The lift of a small robot has its ball screw beside its rail. This part carries the ball nut's push across to the carriage. Datum: the screw's axis, x and y level, heights from the carriage's top face.

- Nut: body 26 in diameter, hanging down; flange 46 (along x) × 28 × 10, with four 4.5 holes at (±15.6, ±9).
- Carriage top: x −26 to −19, y 42 to 78.
- The part passes a rail (x above −13, y 52.5 to 67.5), a mast (x above −3, y 38 to 82) and a column wall at x −28.2.
- A rubber stop, 10 across, meets it from above at (−10, 24).
- Peak force on the nut: 300 N, up or down; usually 74 N.

Quantity: 100 a year. The nut must be removable from above.

A flat plate does the job if it is thick enough to bend over the 60 mm between screw and rail. I mill it from 8 mm 6061; its outline is simple, and the nut's bore comes out square to the seat.

Round the nut the plate is 48 wide. It narrows toward the carriage, keeping 2 clear of the mast and about 2 of the column. The rail's face has 2 as well, but its near corner only 1.3, because of the 6 mm round where the plate steps in. On the way it passes under the upper stop, which lands on solid metal.

The weakest place is at the nearer carriage screw, 48 from the nut's axis. The moment there is 300 × 48 = 14,400 N mm. Just past the hole's centre, where the plate steps in to pass the rail, about 11 × 8 mm of metal remains, so bending gives near 120 MPa. The carriage screws also lie 22.5 to the side of the nut's axis, and that twist brings the whole to about half of yield.

The nut's body hangs in a 26.2 bore. Four M4 threads take its flange screws from above, and two 4.5 holes, 24 apart, take the screws into the carriage.

CAD program (OpenSCAD, mm):

```openscad
// Nut bracket. The screw's axis stands at x 58, y 10, and the carriage's top face lies at z 270.

$fn = 96;
eps = 0.01;

RAIL_Y = 70;
SCREW_AT = [58, 10];
CARRIAGE_Z = [153, 270];
BRACKET_T = 8;
BRACKET_SCREWS = [for (s = [-1, 1]) [35.5, RAIL_Y + s * 12]];
NUT_D = 26;
NUT_PCD = 36;
CLEAR = 4.5;

function polar(r, degrees) = r * [cos(degrees), sin(degrees)];

// The corners of a rectangular hole pattern.
function grid(size, at = [0, 0]) =
    [for (sx = [-1, 1], sy = [-1, 1]) at + [sx * size[0], sy * size[1]] / 2];

function unit(v) = v / norm(v);

// The arc that rounds corner p, between its neighbours a and b.
function arc(a, p, b, r) =
    let (
        u = unit(a - p),
        v = unit(b - p),
        half = acos(u * v) / 2,
        centre = p + unit(u + v) * r / sin(half),
        from = p + u * r / tan(half) - centre,
        start = atan2(from[1], from[0]),
        turn = sign(cross(v, u)) * (180 - 2 * half),
        steps = max(1, ceil($fn * abs(turn) / 360))
    )
    [for (i = [0 : steps]) centre + polar(r, start + turn * i / steps)];

module holes(d, start, end, at = [[0, 0]]) {
    for (p = at)
        translate([p[0], p[1], start - eps])
            cylinder(d = d, h = end - start + 2 * eps);
}

// A polygon; the third number rounds that corner.
module outline(corners) {
    n = len(corners);
    xy = [for (c = corners) [c[0], c[1]]];
    polygon([
        for (i = [0 : n - 1])
            each arc(xy[(i + n - 1) % n], xy[i], xy[(i + 1) % n], corners[i][2])
    ]);
}

NUT_HOLES = polar(NUT_PCD, 30);

low = CARRIAGE_Z[1];
top = CARRIAGE_Z[1] + BRACKET_T;
corners = [
    [34, -7, 7], [82, -7, 7], [82, 27, 7],
    [53, 44, 6], [53, 59, 3], [43, 59, 6],
    [43, 88, 3], [32, 88, 3], [32, 50, 6]
];

module bracket() {
    difference() {
        translate([0, 0, low])
            linear_extrude(top - low)
                outline(corners);
        holes(NUT_D + 0.2, low, top, [SCREW_AT]);
        holes(4, low, top, grid(NUT_HOLES, SCREW_AT));
        holes(CLEAR, low, top, BRACKET_SCREWS);
    }
}

bracket();
```
